A robot's upper arm rolls about its own length, 40° each way, on a short shaft in a pivoting block. Distances are from the block's centre, outward to the arm.
- The block is 56 mm wide. It holds two angular contact bearings, 25 × 47 × 12 mm, flush with its faces, with a spacer between their inner rings.
- The inner rings must be clamped endwise to preload the pair. At the inner end there is room for a washer and one screw.
- The arm's root plate begins at 38 mm. It has a 20 mm centring hole and six M6 screws on a 42 mm circle, put in from the arm's side.
- Two push rods under the arm load the shaft crosswise with up to 8.6 kN, acting through the block's centre while the block turns freely. When the raised arm drives the block onto its stop at full thrust, they load the shaft with 4.0 kN crosswise, a pull of 7.6 kN along it and 515 N m about the block's centre.
- The shaft slides out for service.
- 10 a year.

Journal, shoulder, flange and pilot share one axis, so the shaft is turned from C45 in one piece.

The journal is 24.99 mm, a sliding fit in the bearings, so the arm can be drawn out. It ends 1 mm short of the block's inner face; the washer then presses on the bearing ring and not on the shaft. An M10 thread in that end pulls the pair together against a shoulder of 31 mm, which touches only the inner ring.

At the shoulder the load bends the shaft with 8.6 kN × 28 mm = 241 N m. A 25 mm section has 1,534 mm³, so the stress is 157 MPa, about half the yield of plain C45.

On the stop the shoulder carries 515 N m − 4.0 kN × 28 mm = 403 N m, or 263 MPa, and the pull adds 15 MPa. These 278 MPa leave less than a tenth of the 305 MPa yield of plain C45, and the tension from the M10 screw comes on top: in class 8.8, fully tightened, about 28 kN or 57 MPa. The total of 335 MPa is past that yield. The bar is therefore bought quenched and tempered, with a yield of 370 MPa at this size, which leaves 35 MPa.

Left sharp, the corner between journal and shoulder would notch the shaft just where the stress is highest. It is turned with a radius of 0.5 mm, which clears the bearing's 0.6 mm corner.

The flange is 56 mm across and 8 mm thick, tapped for the six M6 screws. A pilot 4 mm long centres the root plate.

The model, in CadQuery:

```python
"""Swing shaft, turned from C45 bought quenched and tempered."""

import cadquery as cq

LEAD_IN = 0.5
SWING_BEARING = (25, 47, 12)
RAIL_Y = 52
RUNNING = 0.03
SLIP = 0.01
PIVOT_GAP = 1
SLANT_SCREW = (10, 21)
FORK_Y = SLANT_SCREW[1] + RAIL_Y
GIMBAL = (56, 2 * (FORK_Y - PIVOT_GAP), 60)
ROOT_X, ROOT_R, ROOT_PILOT = 38, 28, 20
SWING_BOLTS = (42, 6)  # pitch circle diameter, count

half = GIMBAL[0] / 2
journal_r = (SWING_BEARING[0] - SLIP) / 2
pilot_r = (ROOT_PILOT - RUNNING) / 2
root_r = 0.5  # where the journal meets its shoulder; the radius clears the bearing's corner of 0.6

shaft = (
    cq.Workplane("XZ")
    .moveTo(0, 1 - half)
    .lineTo(journal_r - LEAD_IN, 1 - half)
    .lineTo(journal_r, 1 - half + LEAD_IN)
    .lineTo(journal_r, half - root_r)
    .tangentArcPoint((journal_r + root_r, half), relative=False)
    .lineTo(31 / 2, half)
    .lineTo(31 / 2, half + 2)
    .lineTo(ROOT_R, half + 2)
    .lineTo(ROOT_R, ROOT_X)
    .lineTo(pilot_r, ROOT_X)
    .lineTo(pilot_r, ROOT_X + 4 - LEAD_IN)
    .lineTo(pilot_r - LEAD_IN, ROOT_X + 4)
    .lineTo(0, ROOT_X + 4)
    .close()
    .revolve(360, (0, 0), (0, 1))
)

bolt_holes = (
    cq.Workplane("XY")
    .workplane(offset=half)
    .polarArray(SWING_BOLTS[0] / 2, 0, 360, SWING_BOLTS[1])
    .circle(6 / 2)
    .extrude(ROOT_X + 4 - half)
)
bore = cq.Workplane("XY").workplane(offset=-half).circle(10 / 2).extrude(22)

result = shaft.cut(bolt_holes).cut(bore)
```
